- Job: joins an autosampler's needle head to its horizontal rail and drive belt.
- Datum: centre of a 4 mm dowel on the head's flat side. x runs from the head to the rail, y along the travel, z up.
- Head: flat face at x = 0; two M4 screws arrive from the head at y ±8.5, z 25.
- Rail: two guide blocks with faces at x = 13.5, centred at y -8 and 28, z 31. Each is 34.7 mm long and has four M3 threads, 3.5 mm deep, on 15 mm (y) by 20 mm (z).
- Belt: 6 mm wide, x 14.5 to 20.5, its smooth underside at z 53.1. A clamp comes down on it with two M3 screws at x 7.5, y 4 and 16.
- Home sensor: needs a 3 mm pin at y 40, z 0, pointing along x.
- Loads: 49 N upward at x = -41; belt pull up to 55 N.
- 250 a year.

The head and the guide blocks leave a 13.5 mm gap, so the carriage is a plate of that thickness with one raised pad for the belt. It is milled from aluminium 6061-T6, because both faces, the dowel hole and the belt pad must agree.

At 72 mm long, the plate covers both guide blocks. At 55 mm high, it reaches from them down to the dowel and the sensor pin.

The 49 N acts 54.8 mm from the blocks' faces, a moment of 2.7 N m. Screw rows 20 mm apart turn that into 135 N over four screws, or 34 N each.

The eight M3 heads sit in 4.5 mm counterbores, because the head must lie flat over them. That leaves 9 mm under each head, so a 12 mm screw enters the block by 3 mm and doesn't bottom.

The belt pad ends at z 53.1, level with the belt's back, so clamping doesn't bend the belt.

The part in CadQuery (millimetres):

```python
"""Carriage. The brief's datum, the dowel's centre on the head's face, lies at x 22.5, y 0, z 151 here; the axes run the same way."""

import cadquery as cq


def both(half, middle=0):
    return (middle - half, middle + half)


PITCH = {2: 0.4, 3: 0.5, 4: 0.7, 5: 0.8, 6: 1, 8: 1.25}
CLEAR = {3: 3.4, 4: 4.5, 5: 5.5, 6: 6.6}
PRESS = 0.02
RAIL_Z = 345
RADIAL_FORK = (341, 314)
PULLEY_Z = 374
PULLEY_D = 12.2
BELT_X = 40
BELT_T = 0.8
HEAD_Z = 163
TUBE_W = 45
SIDE = TUBE_W / 2
# Points on the head's face are (y, z)
TOP_SCREWS = [(y, 176) for y in both(8.5)]
CARRIAGE_X, GUIDE_Y, FLAG_Y, CLAMP_SCREWS = (SIDE, 36), (-8, 28), 40, (30, (4, 16))
CLAMP_Z = PULLEY_Z - PULLEY_D / 2 - BELT_T - HEAD_Z
GUIDE_BLOCK_SCREWS = [(y + dy, RAIL_Z - HEAD_Z + dz) for y in GUIDE_Y for dy in both(7.5) for dz in both(10)]
HEAD_DOWEL = (0, 151)


def block(xs, ys, zs):
    """A box between three pairs of limits."""
    return cq.Workplane("XY", origin=(xs[0], ys[0], zs[0])).box(
        xs[1] - xs[0], ys[1] - ys[0], zs[1] - zs[0], centered=False
    )


def tapped(points, d, depth):
    """Blind threads, with the core hole running on under the tap."""
    return points.cboreHole(round(d - PITCH[d], 1), d, depth, depth + 2 * PITCH[d])


left, right = CARRIAGE_X
part = block(CARRIAGE_X, (-26, 46), (145, 200)).edges("|X").fillet(3)
part = part.union(block((left, BELT_X + 5), (-2, 22), (197, CLAMP_Z)))

part = (
    part.copyWorkplane(cq.Workplane("YZ", origin=(left, 0, 0)))
    .pushPoints(GUIDE_BLOCK_SCREWS).circle(CLEAR[3] / 2).cutBlind(right - left)
    .pushPoints(GUIDE_BLOCK_SCREWS).circle(6 / 2).cutBlind(4.5)
    .pushPoints(TOP_SCREWS).circle(4 / 2).cutBlind(right - left)
    .pushPoints([HEAD_DOWEL]).circle((4 - PRESS) / 2).cutBlind(right - left)
    .pushPoints([(FLAG_Y, RADIAL_FORK[1] - HEAD_Z)]).circle((3 - PRESS) / 2).cutBlind(right - left)
)

clamp_face = part.copyWorkplane(cq.Workplane("XY", origin=(0, 0, CLAMP_Z)))
part = tapped(clamp_face.pushPoints([(CLAMP_SCREWS[0], y) for y in CLAMP_SCREWS[1]]), 3, 6)

result = part
```
